- Keeps three motors of a pool cleaner dry at 3 m (0.3 bar outside). 10,000 a year.
- Datum: middle of the open lower rim, z up, y across the cleaner.
- Two gear motors, 60 mm square and 100 mm long, shafts along y at z 44. Their mounts' plates, 62 mm wide, reach from 40.5 below to 31 above the shaft and must seat square at y ±143.
- Pump motor, 63 x 90 mm, upright in the middle; its mount seats at z 102.5.
- Each mount has a 32 mm nose through the wall, with an O-ring 31.5 x 2, a 42 mm washer and a nut. The washers sit at y ±149.5 and z 109.
- Cable inlet, M20, at y 120, seated at z 132, through a 42.6 mm chassis hole.
- Chassis roof at z 125.7, with 4.6 mm holes at x ±28, y ±80.
- Lid below, 114 x 310 mm, with a 3 mm cord on an 85 x 293 mm path.
- Filter beyond x ±60. Motor reaction 3 N m.

PBT with 30% glass takes up little water and stays stiff, and a mould with a slide at each end forms the whole housing. The body is 87 x 295 mm, just long enough for the motors in a row.

Walls are 3.5 mm. Outside ribs every 56 mm hold the long sides: 0.5 x 0.03 MPa x (56/3.5)² = 4 MPa. A boss round each nose holds the O-ring's seat, 35 mm across, which squeezes the ring by a quarter.

The end walls lean 0.6° to leave the mould, so a plate would not seat square on them. Two lands at each end are therefore milled flat at y ±143. Ribs beside the plates stop the mounts turning.

No screw pierces the dry room's walls. The lid's twelve screws go into blind bosses outside the wall, and four blind posts on the roof hang the box from the chassis. A 42 mm turret lifts the inlet.

CAD program (build123d, mm):

```python
"""Motor box. The sealed housing of all three motors, open below. No screw pierces it.
Drawn at its height in the cleaner: the lower rim, from which the brief measures, lies at z = 80."""

import math
from build123d import *

FINE = 0.6  # degrees of draft, on walls, ribs, bosses and bores
PILOT = 3.4  # for a 4.2 thread-forming screw
ROOT_R = 0.7  # at the roots of ribs and bosses
BOSS = 9
PINION_Z = 124
INLET_AT = (0, 120)
CHASSIS_WALL = 3.8
CHASSIS_Z = (14, 160, 209.5)  # rim, shoulder, roof
BOX_WALL = 3.5
BOX_CORNER = 1.8  # radius where walls meet
BOX_X = 43.5
BOX_Y = 147.5
BOX_R = 10
BOX_Z = (80, 186)
BOX_FLANGE = (57, 155, 4)
BOX_SCREWS = [(x, y) for x in (-51, 51) for y in (-145, -87, -29, 29, 87, 145)]
BOX_HANGERS = [(x, y) for x in (-28, 28) for y in (-80, 80)]
MOTOR_Y = 138  # the gearbox's face
MOUNT_X = 31  # the plate of a motor's mount, from the shaft's axis
MOUNT_T = 5
MOUNT_NOSE = (32, 1.5, 23)  # M32 x 1.5, and its end above the motor's face
RING_LEAD = (18, 1.7)  # angle and length of the cones that lead the O-ring onto its land and into its seat (ISO 3601-2)
PORT = (42, 11.5)  # the box's boss round a nose, and its top above the motor's face
PORT_RING = (2, 35, 4)  # cord, bore and depth of the O-ring's seat, which squeezes it by a quarter
ROOF_UNDER = BOX_Z[1] - BOX_WALL
PUMP_FACE_Z = ROOF_UNDER - MOUNT_T
LAND_X = 20
LAND_WIDTH = 5
LAND_Y = MOTOR_Y + MOUNT_T
LAND_Z = (84, 156)
TURRET = (42, 212)  # lifts the inlet to the shell's recess: diameter, top
INLET_SHANK = (20, 13)  # M20 x 1.5
MIN_Z = (Align.CENTER, Align.CENTER, Align.MIN)


def tan(degrees):
    return math.tan(math.radians(degrees))


def up(z, x=0, y=0):
    return Plane((x, y, z))


def down(z, x=0, y=0):
    return Plane((x, y, z), x_dir=(1, 0, 0), z_dir=(0, 0, -1))


def peg(d, length, at, draft=FINE):
    """A round boss or core pin, d across at its root on the plane at."""
    return Solid.make_cone(d / 2, d / 2 - length * tan(draft), length, at) if draft else Solid.make_cylinder(d / 2, length, at)


def oblong(length, width, r=0):
    face = Face.make_rect(length, width)
    return face.fillet_2d(r, face.vertices()) if r else face


def drafted(face, length, at, draft=FINE):
    """A face of the XY plane, stood on the plane at and drawn up with draft."""
    solid = Solid.extrude(face, (0, 0, length))
    return at * (solid.draft([f for f in solid.faces() if abs(f.normal_at().Z) < 0.1], Plane.XY, draft) if draft else solid)


def turned(points, at=Plane.XY):
    """The profile (r, z) turned about the normal of the plane at."""
    return at * Solid.revolve(Face(Wire.make_polygon([(r, 0, z) for r, z in points])), 360, Axis.Z)


def inside_corners(builder):
    """The edges at which two faces of the builder's part meet in a hollow of more than 30 degrees."""
    sides = {}
    for face in builder.faces():
        for edge in face.edges():
            sides.setdefault(edge, []).append((face, edge))
    corners = []
    for edge, faces in sides.items():
        if len(faces) == 2:
            (a, run), (b, _), point = *faces, edge @ 0.5
            if a.normal_at(point).cross(b.normal_at(point)).dot(run % 0.5) < -0.5:
                corners.append(edge)
    return corners


def rounded(solid, r, end=-1):
    """A solid with the edge of its top (-1) or its bottom (0) rounded."""
    return solid.fillet(r, solid.faces().sort_by(Axis.Z)[end].edges())


def twice(solids):
    """Each solid, and a copy half a turn round z."""
    return [t for s in solids for t in (s, s.rotate(Axis.Z, 180))]


def box_room():
    """The room in the box and in its turret, less the ribs that keep the motors' mounts from turning."""
    key = MOUNT_X + 1.5
    with BuildPart() as room:
        add(rounded(drafted(oblong(2 * (BOX_X - BOX_WALL), 2 * (BOX_Y - BOX_WALL), BOX_R - BOX_WALL), ROOF_UNDER - BOX_Z[0], up(BOX_Z[0])), BOX_CORNER))
        add(rounded(peg(TURRET[0] - 2 * BOX_WALL, TURRET[1] - BOX_Z[1], up(ROOF_UNDER, *INLET_AT)), BOX_CORNER))
        for x in (key, -key):
            add(twice([drafted(oblong(2.6, 6), 38, down(ROOF_UNDER, x, LAND_Y - 1.5))]), mode=Mode.SUBTRACT)
            add(drafted(oblong(2.6, 24), MOUNT_T - 1, down(ROOF_UNDER, x)), mode=Mode.SUBTRACT)
    return room.part


def port(at):
    """The boss round a mount's nose, and its bore with the O-ring's seat; at is the motor's face."""
    (outside, top), (_, seat, depth), r = PORT, PORT_RING, MOUNT_NOSE[0] / 2 + 0.05
    boss, (angle, lead) = peg(outside, top - MOUNT_T - 1.5, at.offset(MOUNT_T + 1.5)), RING_LEAD
    return boss, turned([(0, MOUNT_T - 1), (r, MOUNT_T - 1), (r + 0.05, top - depth), (seat / 2, top - depth), (seat / 2 + 0.03, top - lead), (seat / 2 + 0.03 + lead * tan(angle), top), (0, top)], at)


def motor_plane(side, y=MOTOR_Y):
    """On a drive's axis, looking outward, with its y upward."""
    return Plane((0, side * y, PINION_Z), x_dir=(-side, 0, 0), z_dir=(0, side, 0))


def gearbox_lands():
    """Two ribs that seat the left gearbox's mount, as they are moulded."""
    return [drafted(oblong(LAND_WIDTH, 2.4), ROOF_UNDER + 1 - LAND_Z[0], up(LAND_Z[0], x, LAND_Y + 1), -FINE) for x in (LAND_X, -LAND_X)]


(rim, roof), (fx, fy, thick) = BOX_Z, BOX_FLANGE
hang = CHASSIS_Z[2] - CHASSIS_WALL - roof
ports = [port(at) for at in (up(PUMP_FACE_Z), motor_plane(1), motor_plane(-1))]
with BuildPart() as box:
    add(drafted(oblong(2 * BOX_X, 2 * BOX_Y, BOX_R), roof - rim, up(rim)))
    fillet(box.faces().sort_by(Axis.Z)[-1].edges(), 3)
    add(drafted(oblong(2 * fx, 2 * fy, 8), thick, up(rim), 1))
    add(peg(TURRET[0], TURRET[1] - roof, up(roof, *INLET_AT)))
    add([boss for boss, _ in ports])
    fillet(inside_corners(box), BOX_CORNER)
    for x, y in [p for p in BOX_SCREWS if p[0] > 0]:
        add(twice([peg(BOSS + 0.4, 18, up(rim, x, y)), drafted(oblong(10, 2.4), 16, up(rim, BOX_X + 0.5, math.copysign(min(abs(y), BOX_Y - 4), y)))]))
    for x in (1, -1):  # ribs against the water's pressure
        for y in (-112, -56, 0, 56, 112):
            with BuildPart(mode=Mode.ADD):
                add(drafted(oblong(16, 2.9), roof - rim - 8, up(rim + 2, x * (BOX_X + 4), y)))
                split(bisect_by=Plane((x * (fx - 3), 0, rim), z_dir=(-x, 0, -0.1)))
    add([peg(BOSS + 0.4, hang, up(roof, x, y)) for x, y in BOX_HANGERS])
    fillet(inside_corners(box), ROOT_R)
    add(box_room(), mode=Mode.SUBTRACT)
    add(twice(gearbox_lands()))
    with Locations((0, 0, rim)):  # the lands are milled flat
        Box(2 * (LAND_X + LAND_WIDTH), 2 * LAND_Y, LAND_Z[1] - rim, align=MIN_Z, mode=Mode.SUBTRACT)
    add([bore for _, bore in ports], mode=Mode.SUBTRACT)
    add(peg(INLET_SHANK[0] + 0.3, BOX_WALL, down(TURRET[1], *INLET_AT)), mode=Mode.SUBTRACT)
    add([peg(PILOT + 0.15, 15.5, up(rim, x, y)) for x, y in BOX_SCREWS], mode=Mode.SUBTRACT)
    add([peg(PILOT + 0.2, hang, down(roof + hang, x, y)) for x, y in BOX_HANGERS], mode=Mode.SUBTRACT)

result = box.part
```
